Background: a small plate rests on three greased ball joints and leans up to 21 degrees on them. This is the ball half of a joint.

Requirements, from the ball's centre, z up:
- Ball 4 diameter, pressed down by a sprung 90 degree cone from above into a 60 degree cone below, with 24 N.
- The lower cone is in a cap, open downward by 3.28 at z -1.2. The cap is slipped on over the stud's lower end before the stud is bonded in.
- Below: a level seat at z -4.4 with a 2.0 reamed hole, 5.6 deep.
- 10 N down and 10 N sideways at the ball.
- Clean room, no paint or plating that could flake.
- 120 a year.

A ball on a neck is a turned part. I make it in 17-4PH, hardened, with the ball ground, and passivate it, so nothing can flake.

The cap's opening sets the rest. Everything below the ball must pass through 3.28, so the collar is 3.0, which leaves 0.14 all round. The neck is 1.8: at the opening it can lean about 27 degrees before it touches, and 21 are needed.

The neck's weakest place is at the collar's top, 3.2 below the ball's centre. There 10 N sideways gives 32 N·mm, and 32/(π x 1.8³/32) = 56 MPa, far below what this steel bears.

The collar is 1.2 thick and rests on the level seat, which sets the ball's height. The shank, 1.97 by 4.5, leaves 0.03 in the hole for adhesive and has a 0.2 chamfer for entry. The ball's top is cut flat at 1.9.

The model, in FreeCAD:

```python
"""Ball stud."""

import math

import FreeCAD as App
import Part
from FreeCAD import Vector

BALL_D = 4
BALL_FLAT = 1.9
NECK_D = 1.8
COLLAR_D = 3
COLLAR_H = 1.2
STUD_H = 4.4
STUD_L = 4.5
STUD_D = 1.97
STUD_CHAMFER = 0.2

base = Vector(0, 0, -STUD_H)
stud = Part.makeCylinder(STUD_D / 2, STUD_L, base - Vector(0, 0, STUD_L))
collar = Part.makeCylinder(COLLAR_D / 2, COLLAR_H, base)
neck = Part.makeCylinder(NECK_D / 2, STUD_H, base)

end_edge = min(stud.Edges, key=lambda e: e.CenterOfMass.z)
stud = stud.makeChamfer(STUD_CHAMFER, [end_edge])

flat_angle = math.degrees(math.asin(BALL_FLAT / (BALL_D / 2)))
ball = Part.makeSphere(BALL_D / 2, Vector(0, 0, 0), Vector(0, 0, 1), -90, flat_angle, 360)

result = stud.multiFuse([collar, neck, ball]).removeSplitter()
Part.show(result)
```
